When a centrifuge's lid is unlatched, a sprung part has to raise its front edge by 7 mm and let a safety switch open. Datum: spindle axis and bench, y rearward, z up, mm, lid shut.

- Slides vertically at (-11, -49.5): above in a 4.2 bore whose mouth is at z 44, below in a 4.0 bore that ends at z 15.5.
- A spring, 6 outside, stands on the lower guide, 15 long, and pushes up with 4.1 N. The part must stop itself after rising 7.
- The lid's peg, 4 wide, presses it at (0, -70), z 35.5, between ribs 5.6 apart.
- Switch lever: pivot (-19, -36.5, 30.35), 15 long, pointing forward. It moves from 10° above level to 4° below; the motor runs while it is below 7°.
- The latched lid may rise 0.85 without stopping the motor.
- Up to 40 °C, shut for months. 30,000 a year.

The peg presses 23 mm to the side of the slide, so the arm between them is bent for as long as the lid is shut. A plain arm of 5 x 2.5 mm would carry about 4.1 × 20 / 5.2 = 16 MPa beside the stem, and would creep. A web 2 mm thick and 4 mm high along its top brings this to about 6 MPa at most.

The web has a second job: its top lies at z 37, so it meets the upper guide's mouth after exactly 7 mm.

Acetal slides without grease in both guides. The piece is injection moulded with a straight pull along the stem, parted under the arm, and the 4 mm stem is drafted towards its ends.

A second arm reaches the switch. A nub 0.8 mm high under it presses the lever below level, so that the lid's 0.85 mm of play leaves an estimated 0.6 mm, even after creep, before the switch opens. The pad under the peg is 5.2 mm wide, free between the ribs.

The part in build123d (millimetres):

```python
"""Plunger."""

from build123d import *

DECK_R = 68
PEG_Z = 35.5
PLAY = 0.2
SPRING_D = 6
PLUNGER_AT = (-11, -49.5)
PLUNGER_D = 4
PLUNGER_ENDS = (5.5, 49)
ARM_Z, ARM_T, ARM_W, ARM_END = 30.5, 2.5, 5, (0, 0.5 - DECK_R)
WEB_L, WEB_T, WEB_H = 16, 2, 4  # keeps the arm straight under the spring, and stops the plunger on its socket
NUB_Y, NUB_L, NUB_H = -50.3, 1.6, 0.8  # keeps the lid switch made when lid and latch rise through their play
PAD_SLOT = 5.6
SWITCH_X = 19


def turned(*outline, rounds=()):
    """A body of revolution about z from (r, z) corners; rounds: (corner, radius)."""
    with BuildPart() as body:
        with BuildSketch(Plane.XZ) as section:
            Polygon(*outline, align=None)
            for corner, radius in rounds:
                fillet(section.vertices().sort_by_distance(outline[corner])[0], radius)
        revolve(axis=Axis.Z)
    return body.part


def drafted(plane, width, height, depth, taper=0.6, radius=0):
    """A block that stands on a plane and narrows away from it."""
    with BuildPart() as block:
        with BuildSketch(plane):
            RectangleRounded(width, height, radius) if radius else Rectangle(width, height)
        extrude(amount=depth, taper=taper)
    return block.part


def up(x, y, z):
    return Plane((x, y, z), (1, 0, 0), (0, 0, 1))


def down(x, y, z):
    return Plane((x, y, z), (1, 0, 0), (0, 0, -1))


r, (low, high), top = PLUNGER_D / 2, PLUNGER_ENDS, ARM_Z + ARM_T
with BuildPart() as plunger:
    with BuildSketch(up(0, 0, ARM_Z)):
        for end in (ARM_END, (-SWITCH_X, PLUNGER_AT[1])):
            SlotArc(Edge.make_line(PLUNGER_AT, end), ARM_W)
        with Locations(PLUNGER_AT):
            Circle(SPRING_D / 2 + 0.3)
    extrude(amount=ARM_T)
    with Locations(PLUNGER_AT):
        add(turned((0, low), (r - 0.9, low), (r - 0.22, low + 1), (r, ARM_Z), (r, top), (r - 0.14, high - 0.5), (r - 0.5, high), (0, high)))
    along = (Vector(ARM_END) - Vector(PLUNGER_AT)).normalized()
    add(drafted(Plane(Vector(*PLUNGER_AT, top) + along * WEB_L / 2, along, (0, 0, 1)), WEB_L, WEB_T, WEB_H))
    add(drafted(down(-SWITCH_X, NUB_Y, ARM_Z), 3, NUB_L, NUB_H))
    # the pad under the lid's peg; its lower end is a drip nose
    for way, length in ((up, PEG_Z - ARM_Z), (down, 2)):
        add(drafted(way(0, -DECK_R - 2.1, ARM_Z), PAD_SLOT - 2 * PLAY, 2.8, length))

result = plunger.part
```
